Our tabletop mask aligner has a search table that slides ±20 mm along y on a saddle. A knob on a spindle must lock it within half a turn, and it must stay locked by itself. We need the piece that the spindle turns to do this.

Take the spindle's axis as datum; it runs along y and ends in a seat of Ø5.03, 8 mm long. It works in a slot through the saddle, 22 mm long in x and 8.2 mm wide in y, centred on that seat. A polyurethane lining, 2 mm thick, 14 wide and 48 long, lies flush in the table's underside, 7 mm above the axis. A fixed plate lies 8 mm below the axis. Unlocked, the table must run free.

While the operator aligns, hands push the table with about 5 N. The mask's cylinder can jerk it with 39 N, but never during alignment, so a slip then does no harm. The room is clean and dry. We build 30 a year.

A plain disc on an offset bore does the whole job. It is Ø13 and 8 mm wide, with its bore 0.8 mm off centre. At the top of its turn it reaches 6.5 + 0.8 = 7.3 mm, so it presses 0.3 mm into the lining. There the lining's push passes through the axis and can't turn the cam back. Half a turn later it reaches only 5.7 mm and leaves 1.3 mm free. Pointing down, it still clears the plate by 0.7 mm.

The 8 mm width leaves 0.1 mm on each side in the slot, so the disc also holds the spindle in place lengthwise. Its faces rub on the saddle there, which phosphor bronze stands without seizing. The rims are chamfered by 0.5 mm, so no sharp edge cuts the lining.

The disc is turned about its rim, then reamed to Ø5 off centre for a press fit on the spindle. How hard it grips depends on the lining's hardness and is still to be tested.

The part in CadQuery (millimetres):

```python
"""Eccentric. At its dead centre it presses into the lining under the search table.

Here the spindle's axis is z, with z = 0 in the middle of its seat, and +y points up to the lining.
"""

import cadquery as cq

ECCENTRIC_D = 13
ECCENTRIC_HALF = 4
ECCENTRIC_THROW = 0.8

result = (
    cq.Workplane("XY", origin=(0, 0, -ECCENTRIC_HALF))
    .center(0, ECCENTRIC_THROW)
    .circle(ECCENTRIC_D / 2)
    .extrude(2 * ECCENTRIC_HALF)
    .edges("%CIRCLE")
    .chamfer(0.5)
    .cut(
        cq.Workplane("XY", origin=(0, 0, -ECCENTRIC_HALF))
        .circle(5 / 2)
        .extrude(2 * ECCENTRIC_HALF)
    )
)
```
